This arm carries one motor and rotor of a folding quadcopter and swings 103° anticlockwise to fold. Datum: hinge axis x 0, arm along x, z up from the pod's underside, in mm.
- Hinge: post 4.0 at the lower face, drafted to 4.18 at the upper; faces at z 4.2 and 11.1. A sprung nose, 0.6 wide, presses toward the axis at 210° from the open arm. Unbent it stands 4.2 from the axis and can give 0.55. It must hold the arm folded, and open against a stop at y -4.8.
- Motor: 7.0 x 20, axis z 4.9, front face x 62.7; needs air.
- Rotor axis x 72: bush 4.0 x 1.6 at z 10.8; gear radius 8.0. The rotor starts at z 13.9.
- Cover from below, with 1.2 screws at x 15 and 37.5, and four 10.4 from the rotor axis at ±47° and ±146.5°. These four sit in ears 4.3 across that reach up to z 4.2. The cover's leg, 7.0 along x by 8.0, stands at x 79.8 and also runs up to z 4.2; round it lies a lobe of radius 5.0, 1.0 thick.
- Four wires leave at the hinge.
- Lift 0.36 N, torque 5 mN m.
- 100,000 a year.

Everything goes in from below, so the arm is a channel open on that side, moulded in ABS with 1 mm walls. It is 9.5 mm wide, and deepens from 6.7 mm at the root to about 11 mm over the motor. The pod's outer radius of 9.5 mm leaves about 0.4 mm round the gear.

Two cross ribs are bored to 6.94 mm, so they press on the 7 mm can, and four oval holes above it let heat out. The bush seat is 3.95 mm, a 0.05 mm press fit, in a boss under the pod's roof.

At the hinge, the lowest millimetre of the root is a cam with two notches, 103° apart. The open notch is set 0.25 mm to one side. The nose bears on one flank only and keeps pushing the arm against its stop. A gate beside the eye lets the wires out, and a solid neck next to it makes up for the missing wall.

The model, in CadQuery:

```python
"""Arm A."""

import math
import cadquery as cq

WALL = 1.0
FINE_DRAFT = math.tan(math.radians(0.7))  # arms, bosses and ribs
SMALL_PILOT = 0.95
SMALL_HEAD = 1.0
LEAD = 0.3
ARM_LENGTH, FOLD = 72.0, 103.0  # the detent holds the folded arm here
DETENT_AT, DETENT_RIDE, DETENT_PRELOAD = 210.0, 0.55, 0.2  # place of the sprung nose, its bend on the cam, and in a notch
NOSE_W = 0.6
ARM_W = 9.5
ROOT_Z = 4.3
ROOT_TOP = 11.0
ARM_UNDER = [(-10, ROOT_Z), (22.3, ROOT_Z), (27.2, 0), (95, 0)]
ARM_OVER = [(95, 10.5), (60, 10.5), (20, 11.6), (18, ROOT_TOP), (-10, ROOT_TOP)]
CREST_X, CREST_SWEEP = 12.5, 4.0  # the raised top ends in a point toward the hinge
EYE_D, CAM_H, WIRE_GATE, WIRE_GATE_TOP = 4.1, 1.0, 4.2, 8.8
POD_R, POD_H, POD_CAP_R, POD_TOP = 9.5, 10.5, 8.0, 13.4
EAR_R, EAR_ANGLES, EAR_D, EAR_H, EAR_BOSS_D, EAR_BOSS_TOP = 10.4, (47, -47, 146.5, -146.5), 4.3, 4.2, 2.8, 8.8
ARM_SCREWS = [(15.0, ROOT_Z), (37.5, 0.0)]
TOP_VENTS = (48.5, 55.7)
ARM_VENT = (3.0, 1.6)
ARM_VENT_Y = 1.9
LEG_X, LEG_SIZE, LEG_CORNER, LOBE_R = ARM_LENGTH + 7.8, (7.0, 8.0), 1.9, 5.0
COVER_GAP = 0.1
MOTOR_D = 7.0
MOTOR_L = 20.0
MOTOR_X = ARM_LENGTH - 9.3
MOTOR_Z = 4.9
CRADLES, CRADLE_D = (45.0, 60.5), MOTOR_D - 0.06
SHAFT_D = 1.5
BUSH_SEAT = 3.95
BUSH_L = 1.6
UPPER_BUSH_Z = 10.8
BUSH_BOSS_D = 6.0


def box_plan(x0, x1, y0, y1):
    return [(x0, y0), (x1, y0), (x1, y1), (x0, y1)]


def polar(r, angle, x=0.0):
    return x + r * math.cos(math.radians(angle)), r * math.sin(math.radians(angle))


def ring(plan, inset=0.0):
    """The corners of an anticlockwise outline, moved inward by inset."""
    corners = []
    for before, p, after in zip(plan[-1:] + plan, plan, plan[1:] + plan[:1]):
        a = cq.Vector(p[0] - before[0], p[1] - before[1]).normalized()
        b = cq.Vector(after[0] - p[0], after[1] - p[1]).normalized()
        move = inset / (1 + a.dot(b))
        corners.append((p[0] - (a.y + b.y) * move, p[1] + (a.x + b.x) * move))
    return corners


def drafted(plan, z0, z1, at, slope, inset=0.0):
    """True to its outline at height `at`, and drawn in by slope for each mm above that."""
    lower, upper = (ring(plan, inset + slope * (z - at)) for z in (z0, z1))
    return (
        cq.Workplane("XY", origin=(0, 0, z0))
        .polyline(lower).close()
        .workplane(offset=z1 - z0)
        .polyline(upper).close()
        .loft(ruled=True)
    )


def rib(x0, x1, y0, y1, tip, root):
    """A rib of these sizes at its tip, thicker toward its root."""
    return drafted(box_plan(x0, x1, y0, y1), tip, root, tip, -FINE_DRAFT)


def boss(at, d, tip, root):
    """A boss or core pin of diameter d at its tip, thicker toward its root."""
    height = abs(root - tip)
    return cq.Solid.makeCone(d / 2, d / 2 + FINE_DRAFT * height, height,
                             cq.Vector(*at, tip), cq.Vector(0, 0, math.copysign(1, root - tip)))


def rod(at, d, z0, z1):
    return cq.Workplane("XY", origin=(*at, z0)).circle(d / 2).extrude(z1 - z0)


def lead_in(at, d, mouth, way, size=LEAD):
    """The chamfer at the mouth of a bore that runs up (1) or down (-1) from there."""
    return cq.Solid.makeCone(d / 2 + size + 0.1, d / 2 - 0.1, size + 0.2,
                             cq.Vector(*at, mouth - way * 0.1), cq.Vector(0, 0, way))


def along_y(profile, inset=0.0, half=30):
    """An (x, z) profile drawn right across."""
    return cq.Workplane("XZ").polyline(ring(profile, inset)).close().extrude(half, both=True)


CAM_R = ARM_W / 2
EARS = [polar(EAR_R, a, ARM_LENGTH) for a in EAR_ANGLES]


def arm_form(inset=0.0):
    """The beam and the gear pod, open below."""
    r, cap = POD_R - inset, POD_CAP_R - inset
    beam = drafted(box_plan(1.6 * inset, ARM_LENGTH, -CAM_R, CAM_R), -1, 14, ROOT_Z, FINE_DRAFT, inset)
    beam = beam.intersect(along_y([(-10, -5), (95, -5), *ARM_OVER], inset))
    pod = cq.Sketch().polygon([
        (0, -1), (r + FINE_DRAFT, -1), (r - FINE_DRAFT * POD_H, POD_H + 0.7 - inset), (cap, POD_H + 1.1 - inset),
        (cap - 0.2, POD_TOP - inset), (0, POD_TOP - inset), (0, -1),
    ])
    if not inset:
        pod = pod.vertices(">>X[-2]").fillet(1.0).reset()
        pod = pod.vertices(">Y and (not <X)").fillet(0.5).reset()
    return beam.union(
        cq.Workplane("XZ", origin=(ARM_LENGTH, 0, 0)).placeSketch(pod).revolve(360, (0, 0, 0), (0, 1, 0))
    )


def crest():
    """The pointed inner end of the arm's raised top."""
    (x0, z0), (x1, z1) = ARM_OVER[1:3]
    tip = CREST_X - 1
    shoulder = tip + CREST_SWEEP * 6 / CAM_R
    plan = [(tip, 0), (shoulder, -6), (x1 + 3, -6), (x1 + 3, 6), (shoulder, 6)]
    point = drafted(plan, ROOT_TOP - 0.5, ROOT_TOP + 1.2, ROOT_TOP - 0.5, 1)
    top = along_y([(0, 0), (x1, 0), (x1, z1), (0, z1 - x1 * (z1 - z0) / (x1 - x0))])
    return point.intersect(top).intersect(
        drafted(box_plan(0, ARM_LENGTH, -CAM_R, CAM_R), -1, 14, ROOT_Z, FINE_DRAFT)
    )


def under_arm():
    return along_y([(-30, -45), (110, -45), (110, 0), *reversed(ARM_UNDER[1:-1]), (-30, ROOT_Z)], half=40)


def arm_notches():
    """Gaps in the arm's rim: for the cover's ears, lobe and leg, and for the wires."""
    cuts = [boss(at, EAR_D + 2 * COVER_GAP, EAR_H, -1) for at in EARS]
    cuts += [rod((LEG_X, 0), 2 * (LOBE_R + COVER_GAP), -1, WALL), drafted(leg_plan(), 0, EAR_H + COVER_GAP, 0.5, FINE_DRAFT, -COVER_GAP)]
    return cuts + [drafted(box_plan(-0.5, WIRE_GATE, 0, 6), 3, WIRE_GATE_TOP, WIRE_GATE_TOP, FINE_DRAFT)]


def ear_boss():
    """A screw boss for one of the cover's ears, on the +x side of the pod."""
    x0, x1 = POD_R - 2, EAR_R + EAR_BOSS_D / 2
    levels = [
        cq.Sketch()
        .rect(x1 - x0 - 2 * inset, EAR_BOSS_D - 2 * inset)
        .vertices()
        .fillet(1.35 - inset)
        .reset()
        .moved(cq.Location(cq.Vector((x0 + x1) / 2, 0, z)))
        for z, inset in ((EAR_H, -0.05), (EAR_BOSS_TOP - 0.3, 0), (EAR_BOSS_TOP, 0.3))
    ]
    return cq.Workplane("XY").placeSketch(*levels).loft(ruled=True)


def make_inside():
    """The bosses and ribs within the arm."""
    inside = rib(0.5, WIRE_GATE + 0.1, -4.5, 1.8, ROOT_Z, 13)  # a solid neck beside the wires' gate
    inside = inside.union(rib(WIRE_GATE - 1, 10, 0.6, 1.6, ROOT_Z + WALL + 0.2, 13))
    for x, z in ARM_SCREWS:
        inside = inside.union(boss((x, 0), EAR_BOSS_D, z + SMALL_HEAD + WALL, 13))
    for x in CRADLES:
        inside = inside.union(rib(x - 0.5, x + 0.5, -5, 5, MOTOR_Z + 1.5, 13))
    motor = cq.Workplane("YZ", origin=(MOTOR_X - MOTOR_L, 0, MOTOR_Z)).circle(CRADLE_D / 2).extrude(MOTOR_L)
    return (
        inside.cut(motor)
        .union(rib(MOTOR_X - MOTOR_L - 1.1, MOTOR_X - MOTOR_L - 0.1, -1.2, 1.2, MOTOR_Z + 2.2, 13))
        .union(rib(MOTOR_X + 0.1, MOTOR_X + 1, -2.5, 2.5, MOTOR_Z + 2.2, 13))
        .union(boss((ARM_LENGTH, 0), BUSH_BOSS_D, UPPER_BUSH_Z - 0.1, 14))
        .intersect(arm_form(WALL / 2))
    )


def make_root():
    """The hinge eye and the detent's cam."""
    root = (
        cq.Workplane("XY", origin=(0, 0, ROOT_Z))
        .moveTo(0, CAM_R)
        .threePointArc((-CAM_R, 0), (0, -CAM_R))
        .close()
        .extrude(CAM_H)
    )
    # the open notch lies to one side of the nose, which bears on one flank only and presses the arm on its stop
    seat, spare = CAM_R - DETENT_RIDE + DETENT_PRELOAD, 0.25
    half = NOSE_W / 2
    for angle, aside in ((DETENT_AT, spare), (DETENT_AT - FOLD, 0)):
        notch = (
            cq.Workplane("XY", origin=(seat, 0, ROOT_Z))
            .polyline([(-aside, aside - half), (1, -1 - half), (1, 1 + half + 2 * aside), (-aside, aside + half)])
            .close()
            .extrude(CAM_H)
        )
        root = root.cut(notch.rotate((0, 0, 0), (0, 0, 1), angle))
    root = root.union(boss((0, 0), EYE_D + 2 * WALL + 0.25, ROOT_TOP, ROOT_Z))
    return root.union(
        cq.Workplane("XY", origin=(-0.2, -CAM_R, ROOT_Z)).box(0.8, CAM_R - 2.5, CAM_H, centered=False)
    )


def make_arm_a():
    """The arm that folds anticlockwise: front left and rear right."""
    pod = (ARM_LENGTH, 0)
    arm = arm_form().union(crest())
    for angle in EAR_ANGLES:
        arm = arm.union(ear_boss().rotate((0, 0, 0), (0, 0, 1), angle).translate((*pod, 0)))
    for gap in [arm_form(WALL), under_arm(), *arm_notches()]:
        arm = arm.cut(gap)
    arm = arm.union(make_inside()).union(make_root())

    bores = [
        boss((0, 0), EYE_D, ROOT_Z - 0.1, ROOT_TOP + 0.1),
        lead_in((0, 0), EYE_D + 2 * FINE_DRAFT * (ROOT_TOP - ROOT_Z), ROOT_TOP, -1),
        rod(pod, BUSH_SEAT, UPPER_BUSH_Z - 1, UPPER_BUSH_Z + BUSH_L),
        lead_in(pod, BUSH_SEAT, UPPER_BUSH_Z - 0.1, 1),
        rod(pod, SHAFT_D + 1, UPPER_BUSH_Z, 15),
    ]
    bores += [boss(at, SMALL_PILOT - 0.04, EAR_H + 3.6, EAR_H - 1) for at in EARS]
    bores += [boss((x, 0), SMALL_PILOT - 0.04, z + SMALL_HEAD + 4.6, z) for x, z in ARM_SCREWS]
    for bore in bores:
        arm = arm.cut(bore)

    vents = (
        cq.Workplane("XY", origin=(0, 0, 9))
        .pushPoints([(x, s * ARM_VENT_Y) for x in TOP_VENTS for s in (1, -1)])
        .ellipse(ARM_VENT[0] / 2, ARM_VENT[1] / 2)
        .extrude(4)
    )
    return arm.cut(vents)


def leg_plan():
    a, b, c = LEG_SIZE[0] / 2, LEG_SIZE[1] / 2, LEG_CORNER
    return [(LEG_X + x, y) for x, y in ((a, c - b), (a, b - c), (a - c, b), (c - a, b), (-a, b - c), (-a, c - b), (c - a, -b), (a - c, -b))]


result = make_arm_a()
```
